A fold-down door covers the cable space ahead of a 1U drawer and shows a 393 x 33 mm port label, face up, when open. Taking x from its centreline and y (rearward) and z from its pivot axis, it hangs on two retractable 4 mm pins that come in from x ±208.5 by 6 mm, may stand from z -7 to 36.6, and finds flat steel tabs at y 5, x 218.5 to 226.5, z 23.5 to 36.6, on which it must hold itself shut yet open with 5 to 30 N at a fingertip. It stops at 110 degrees on two toes that meet a face at y -1, 7 to 11 mm from the axis, at x 213.5 to 216; a hand may then rest on it with 50 N, and 1,000 doors are made a year for dry indoor racks 482.6 mm wide.

Since the label has to lie face up when the door is down, it goes on the rear of the panel. I fold the door as a shallow tray from 1.5 mm 5052 aluminium, 43 mm high, with flanges top and bottom to stiffen it. The flat between the bends is 37 mm high, enough for the label. Laser, press brake and powder coat suit the volume.

Each end wall, at x 208, carries a rounded lug with a 4.3 mm hole for the pin. Above z 7 the wall turns outward as a wing to x 233, its front face at y -1. The wings land on the toes when open.

Each wing also takes a 4.5 mm thick, 10 N pot magnet at z 29.5, which fills the space to the steel tab. Two finger notches, 4.5 mm deep, are cut through the top edge near the ends. Pulling there takes at most 20 x 29.5 / 32 = 18 N; the magnets overhang the tabs, so the real force is lower and needs measuring.

The part in CadQuery (millimetres):

```python
"""Door. A shallow tray with the label on its back. Each end wall has a lug for the pivot's pin, and turns out as the magnet's wing."""

import cadquery as cq

T = 1.5  # sheet; every inside bend radius is one thickness
BEND = 2 * T  # outside bend radius
RELIEF = 1  # flanges end this far short of a corner
CORNER = 1.5  # corners that hands or fibre meet
M3_SEAT = 4.2
DOOR_X, DOOR_MID_X, DOOR_Z = 233, 208, (-6.5, 36.5)
DOOR_Y = (-1, 9.5)
LUG_R, PIN_HOLE = 5, 4.3
WING_Z, WING_R = 7, 4
FINGER_X, FINGER_R, FINGER_DEPTH = 195, 13, 4.5
MAGNET_X = 223
MAGNET_Z = 29.5
WING_Y = DOOR_Y[0] + T


def span(plane, u0, u1, v0, v1):
    """A rectangle between its edges."""
    return plane.moveTo((u0 + u1) / 2, (v0 + v1) / 2).rect(abs(u1 - u0), abs(v1 - v0))


def bend(at, first, second, length):
    """A quarter bend about the axis through `at`, from one direction round to the second, extruded along their cross product."""
    axis = cq.Vector(*first).cross(cq.Vector(*second))
    diagonal = 0.5**0.5
    return (
        cq.Workplane(cq.Plane(at, first, axis))
        .moveTo(T, 0)
        .lineTo(BEND, 0)
        .threePointArc((BEND * diagonal, BEND * diagonal), (0, BEND))
        .lineTo(0, T)
        .threePointArc((T * diagonal, T * diagonal), (T, 0))
        .close()
        .extrude(length)
    )


def front_plane(y):
    """Sketches in x and z, extruded toward the viewer."""
    return cq.Workplane("XZ", origin=(0, y, 0))


(low, high), (edge, face) = DOOR_Z, DOOR_Y
flat_x, flat_y, wing_x, wall_z = DOOR_MID_X - BEND, face - BEND, DOOR_MID_X + T, low + BEND + RELIEF
top_x, bottom_x = FINGER_X - FINGER_R / 2, flat_x - RELIEF

door = (
    span(front_plane(face), 0, bottom_x, low + BEND, high - BEND)
    .extrude(T)
    .union(span(front_plane(face), FINGER_X, flat_x, wall_z, high).extrude(T))
    .cut(front_plane(face).moveTo(FINGER_X, high + FINGER_R - FINGER_DEPTH).circle(FINGER_R).extrude(T))
    .union(bend((0, flat_y, high - BEND), (0, 1, 0), (0, 0, 1), top_x))
    .union(bend((0, flat_y, low + BEND), (0, 0, -1), (0, 1, 0), bottom_x))
)

for z, x in ((high - T, top_x), (low, bottom_x)):
    flange = (
        span(cq.Workplane("XY", origin=(0, 0, z)), 0, x, edge, flat_y)
        .extrude(T)
        .edges("|Z and >X and <Y")
        .fillet(CORNER)
    )
    door = door.union(flange)

end_plane = cq.Plane.named("YZ", origin=(DOOR_MID_X - T, 0, 0))
wall = (
    span(cq.Workplane(end_plane), edge + BEND, flat_y, wall_z, high)
    .extrude(T)
    .union(span(cq.Workplane(end_plane), 0, flat_y, wall_z, LUG_R).extrude(T))
    .union(cq.Workplane(end_plane).circle(LUG_R).extrude(T))
    .cut(cq.Workplane(end_plane).circle(PIN_HOLE / 2).extrude(T))
)

wing = (
    span(front_plane(WING_Y), wing_x, DOOR_X, WING_Z, high)
    .extrude(T)
    .edges("|Y and >X")
    .fillet(WING_R)
    .cut(front_plane(WING_Y).moveTo(MAGNET_X, MAGNET_Z).circle(M3_SEAT / 2).extrude(T))
)

door = (
    door.union(bend((flat_x, flat_y, wall_z), (1, 0, 0), (0, 1, 0), high - wall_z))
    .union(wall)
    .union(bend((wing_x, edge + BEND, WING_Z), (-1, 0, 0), (0, -1, 0), high - WING_Z))
    .union(wing)
)

result = door.union(door.mirror("YZ"))
```
